A pool robot's debris basket has a window in each end wall. This part holds the filter medium in one of them and must come out for washing.

- Window: 82 × 134 mm at the wall's outer face, corners of 3 mm radius, narrowing inward by 2.6° a side. The wall is PP, 2.5 mm thick.
- Medium: a pleated polyester pack, 78 × 130 mm and 8 mm deep, glued in.
- Water flows from inside the basket to the outside. With a clogged filter, allow 0.08 bar across the panel.
- Outside the wall, the basket has 3.5 mm of room at the window's top as it is lifted out.
- It is fitted and removed from outside by hand, without loose parts.
- Chlorinated water, 5 to 45 °C.
- 120,000 a year, two to a robot.

The flow tries to push the panel out of its window: 0.008 N/mm² × 82 × 134 mm is 88 N. Four barbs share it, two on each long side, at 22 N apiece. They catch about 0.6 mm behind the 2.5 mm wall, with 0.15 mm of play, so the panel snaps in from outside.

The barbs' catch faces slope at 45°, so that a pull from outside slides them off the wall's edge. Faces square to the pull would lock the panel in, as they lie out of reach behind the wall. The short top and bottom edges are too stiff to give way, and have no barbs.

The flange lies flat on the wall with nothing to grip, so it has a finger lip at its foot, 40 mm wide for two fingers, 10 mm long, 2 mm thick and 5 mm clear of the wall; the basket's taper leaves 8 mm of room there. A slope leads from the flange out to the lip, so that it doesn't catch as the basket is lifted out. A pull on the lip levers the panel about the flange's top edge, 149 mm away, while the water's push acts 70 mm from that edge. Barbs that only just hold the 88 N would thus let go at 88 × 70 / 149 = 41 N. First mouldings must show that the four barbs hold the 88 N and still let go by hand.

A flange 88 × 140 mm and 2 mm thick covers the window's edge and stays within the 3.5 mm of room. Its bars divide the opening into four fields of 35 × 61 mm, and the stream presses the medium against them instead of bowing it outward.

Behind the flange, a thin-walled rim reaches 9 mm inward and surrounds the pleats. It follows the window's 2.6° taper, so it centres itself and seats without a gap. The moulding is ABS, because the medium is glued in and ABS bonds readily, which PP doesn't.

The model, in build123d:

```python
"""Short panel."""

import math
from build123d import *

DRAFT = 0.6
SIDES = (1, -1)
CUT = Mode.SUBTRACT
PANEL_H = 134
SHORT_PANEL = 82
PANEL_DEPTH = 9
PANEL_TAPER = 2.6
PANEL_CATCH = 2.65


def tan(angle):
    return math.tan(math.radians(angle))


def outline(corners, grow=0.0, z=0.0):
    """A closed outline through corners (x, y) or (x, y, radius), grown outward."""
    spots = [Vector(c[0], c[1], z) for c in corners]
    hand = math.copysign(1, sum(a.X * b.Y - a.Y * b.X for a, b in zip(spots, spots[1:] + spots[:1])))
    turns = []
    for k, p in enumerate(spots):
        u, v = (p - spots[k - 1]).normalized(), (spots[(k + 1) % len(spots)] - p).normalized()
        p = p + Vector(u.Y + v.Y, -u.X - v.X) * (hand * grow / (1 + u.dot(v)))
        if len(corners[k]) > 2 and corners[k][2]:
            r = max(corners[k][2] + grow * hand * math.copysign(1, u.cross(v).Z), 0.2)
            half = math.acos(u.dot(v)) / 2
            turns.append((p - u * r * math.tan(half), p + (v - u).normalized() * r * (1 / math.cos(half) - 1), p + v * r * math.tan(half)))
        else:
            turns.append((p,))
    edges = []
    for turn, after, a, b in zip(turns, turns[1:] + turns[:1], spots, spots[1:] + spots[:1]):
        assert (after[0] - turn[-1]).dot(b - a) > 0, f"no room for the radii between {a} and {b}"
        edges += [Edge.make_three_point_arc(*turn)] if len(turn) > 1 else []
        edges.append(Edge.make_line(turn[-1], after[0]))
    return Wire(edges)


def oblong(w, h, r=0, at=(0, 0)):
    return [(at[0] + sx * w / 2, at[1] + sy * h / 2, r) for sx, sy in ((-1, -1), (1, -1), (1, 1), (-1, 1))]


def prism(corners, z0, z1, draft=0.0, grow=0.0, on=Plane.XY):
    """An outline drawn at z0 and run to z1, narrowing by the draft."""
    if not draft:
        return Solid.extrude(on * Face(outline(corners, grow, z0)), on.z_dir * (z1 - z0))
    return Solid.make_loft([on * outline(corners, grow, z0), on * outline(corners, grow - abs(z1 - z0) * tan(draft), z1)], ruled=True)


def round_z(shape, count, start=0.0):
    return [Rot(0, 0, start + 360 * k / count) * shape for k in range(count)]


def panel_barb(edge):
    """Catches behind the frame's wall, on the side that lies at x = edge; its catch face slopes at 45 degrees, so that it lets go when pulled"""
    return prism([(edge + x, z) for x, z in ((-1, 0.9 - PANEL_CATCH), (0.5, -PANEL_CATCH - 0.6), (0.5, -PANEL_CATCH - 1.1), (-0.35, -7), (-1, -7))], -8, 8, on=Plane.XZ)


def finger_lip(foot):
    """Slopes out from the flange's foot, which lies at y = foot, and runs on 5 clear of the frame's wall"""
    return prism([(foot + y, *rest) for y, *rest in ((2.3, 1.5), (-3.2, 7, 3), (-14, 7), (-14, 5), (-4, 5, 1), (0.5, 0.5))], -20, 20, on=Plane.YZ)


width = SHORT_PANEL
columns = 2

pitch = (width - 6) / columns, (PANEL_H - 6) / 2
with BuildPart() as panel:
    with BuildSketch():
        RectangleRounded(width + 6, PANEL_H + 6, 4)
        with GridLocations(*pitch, columns, 2):
            RectangleRounded(pitch[0] - 3, pitch[1] - 3, 1.5, mode=CUT)
    extrude(amount=2)
    add(prism(oblong(width, PANEL_H, 3), 0, -PANEL_DEPTH, PANEL_TAPER, 0.03) - prism(oblong(width, PANEL_H, 3), 0, -PANEL_DEPTH, -DRAFT, -1.9))
    barbs = [Pos(0, s * pitch[1] / 2) * panel_barb(width / 2) for s in SIDES]  # on the long sides only; the short ones are too stiff to let go
    add([b for barb in barbs for b in round_z(barb, 2)])
    add(finger_lip(-PANEL_H / 2 - 3))

result = panel.part
```
